This is one half of the pulley head on a winch's boom. The datum is the boom's axis on the seam between the halves; x points outboard, y up. The head swings on a 13 mm stem between a 22.2 mm tube, ending at x = -11, and a 24 mm knob, starting at x = 13.5. The pulley, 56 mm across and 10 mm wide, turns at (-11.5, -40) on a 6 × 24 mm pin centred on the seam. A 0.8 mm cable comes in over it from inboard and leaves outboard, anywhere from plumb (20 degrees inboard of -y) to 70 degrees outward from plumb. It must never slip off the rim. The other half has a peg, 2.4 mm thick and 3 mm long, at (-32.5, -63.2) and pilot holes for 2.9 × 13 mm screws at (1, 11) and (15, -18). The pin carries up to 276 N. Salt spray; 12,000 a year.

The half shell has to be bearing, pulley guard and pin seat at once, so I mould it in 30% glass-filled nylon, parted at the seam. It is 13.8 mm deep with a 2.3 mm outer skin.

The pulley's room has a radius of 28.5 mm. That leaves 0.5 mm over the front of the rim, too little for a 0.8 mm cable. Where the cable leaves, a 3 mm deep half slot in the guard lets it swing out to 70 degrees.

The pin lies in a blind hole, shut in by the other half. Half of 276 N on 6 × 6.5 mm is 3.5 MPa. The boss round it stops 0.5 mm from the pulley.

The stem's seat is half of a 13.3 mm bore. Screw heads are sunk until 4 mm of nylon is left under them, so 9 mm of thread reaches the other half. A 2.6 mm hole takes the peg.

The model, in CadQuery:

```python
"""Far head plate."""

from math import radians, tan
import cadquery as cq

DRAFT = 0.6
SLOPE = 20
CABLE_D = 0.8
BOOM_D = 22.225
HEAD_HALF, HEAD_SKIN, HEAD_FACES, STEM_PLAY = 13.8, 2.3, (-11, 13), 0.3  # the plates shut on each other and swing freely on the greased stem
HEAD_SCREWS, HEAD_SCREW_SEAT, HEAD_PEG = [(1, 11), (15, -18)], 4, (-32.5, -63.2)
HEAD_CORES = [((-6.5, 10.5), 5), ((8.5, 10.5), 5), ((15.5, 10.5), 4), ((6.5, -12.5), 3.5), ((11.5, -14), 3.5),
              ((17, -24.5), 2.5), ((-39.5, -58.5), 7), ((-47.5, -57), 4)]
KNOB_D = 24
STEM_D = 13
PULLEY_AT, PULLEY_R, PULLEY_ROOT, PULLEY_W, PULLEY_PIN = (-11.5, -40), 28, 25, 10, (6, 24)  # pin
THROAT, TRAIL = 6, 70  # a slot in the pulley's guard lets a trolled cable trail astern, to this angle from plumb


def turned(points):
    """A solid of revolution about Z through (r, z)."""
    return cq.Workplane("XZ").polyline(points).close().revolve(360, (0, 0, 0), (0, 1, 0))


def peg(d, z0, z1, draft=DRAFT):
    """A drafted boss or core pin, d across at z0 and narrower at z1."""
    return turned([(0, z0), (d / 2, z0), (d / 2 - abs(z1 - z0) * tan(radians(draft)), z1), (0, z1)])


def head_room():
    """Room in a head plate for pulley and cable, and seats for tube, stem and knob."""
    (rear, front), tube, stem, knob = HEAD_FACES, BOOM_D / 2 + 0.5, (STEM_D + STEM_PLAY) / 2, KNOB_D / 2 + 0.5
    depth = HEAD_HALF - HEAD_SKIN
    pocket = (
        cq.Sketch()
        .push([PULLEY_AT])
        .circle(PULLEY_R + 0.5)  # too close for the cable to jump the rim
        .reset()
        .polygon([(-60, -3), (-60, -50), (-27, -50), (-27, -80), (25, -80), (25, -41), (-10.5, -41), (-10.5, -3), (-60, -3)])
        .clean()
    )
    room = cq.Workplane("XY").placeSketch(pocket).extrude(depth, taper=DRAFT)
    window = cq.Sketch().rect(15, 14).vertices().fillet(2)
    room = room.union(cq.Workplane("XY").placeSketch(window).extrude(depth, taper=DRAFT).translate((1, -2, 0)))
    for (x, y), d in HEAD_CORES:
        room = room.union(peg(d, 0, depth).translate((x, y, 0)))

    width = PULLEY_ROOT + 2 * CABLE_D
    throat = (
        cq.Workplane("XY", origin=(*PULLEY_AT, 0))
        .transformed(rotate=(0, 0, TRAIL - SLOPE))
        .center(width / 2, -PULLEY_R / 2)
        .rect(width, PULLEY_R)
        .extrude(THROAT / 2, taper=DRAFT)
    )
    seats = turned([(0, -30), (tube, -30), (tube, rear), (stem, rear + 0.3), (stem, front - 0.3), (knob, front), (knob, 30), (0, 30)])
    return room.union(throat).union(seats.rotate((0, 0, 0), (0, 1, 0), 90))


def head_plate():
    """What both plates share, standing on their seam."""
    points = [(13.5, -7.5), (20.5, 15.5), (-12.5, 15.5), (-35, -52), (-51.5, -53), (-54, -60), (-3, -74), (2, -78), (15.5, -44)]
    outline = cq.Sketch()
    for start, end in zip(points, points[1:]):
        outline = outline.segment(start, end)
    outline = (
        outline
        .arc((15.5, -44), (22.5, -39), (19.5, -32))
        .arc((19.5, -32), (20, -19), (13.5, -7.5))
        .assemble()
    )
    for (x, y), r in [((-35, -52), 5), ((2, -78), 2), ((-54, -60), 2), ((-51.5, -53), 2)]:
        outline = outline.reset().vertices(cq.selectors.NearestToPointSelector((x, y, 0))).fillet(r)
    outline = outline.reset()

    at = (*PULLEY_AT, 0)
    return (
        cq.Workplane("XY")
        .placeSketch(outline)
        .extrude(HEAD_HALF, taper=DRAFT)
        .cut(head_room())
        .union(peg(12, HEAD_HALF - HEAD_SKIN, PULLEY_W / 2 + 0.5).translate(at))
        .union(peg(14, HEAD_HALF, HEAD_HALF + 1.2, 15).translate(at))
        .cut(peg(PULLEY_PIN[0], 0, PULLEY_PIN[1] / 2 + 0.4, 0).translate(at))
    )


plate = head_plate().mirror("XY")
for x, y in HEAD_SCREWS:
    plate = plate.cut(peg(6.2, -HEAD_HALF, -HEAD_SCREW_SEAT).translate((x, y, 0)))
    plate = plate.cut(peg(3.2, -HEAD_HALF, 0, 0).translate((x, y, 0)))
plate = plate.cut(peg(2.6, 0, -4).translate((*HEAD_PEG, 0)))

result = plate
```
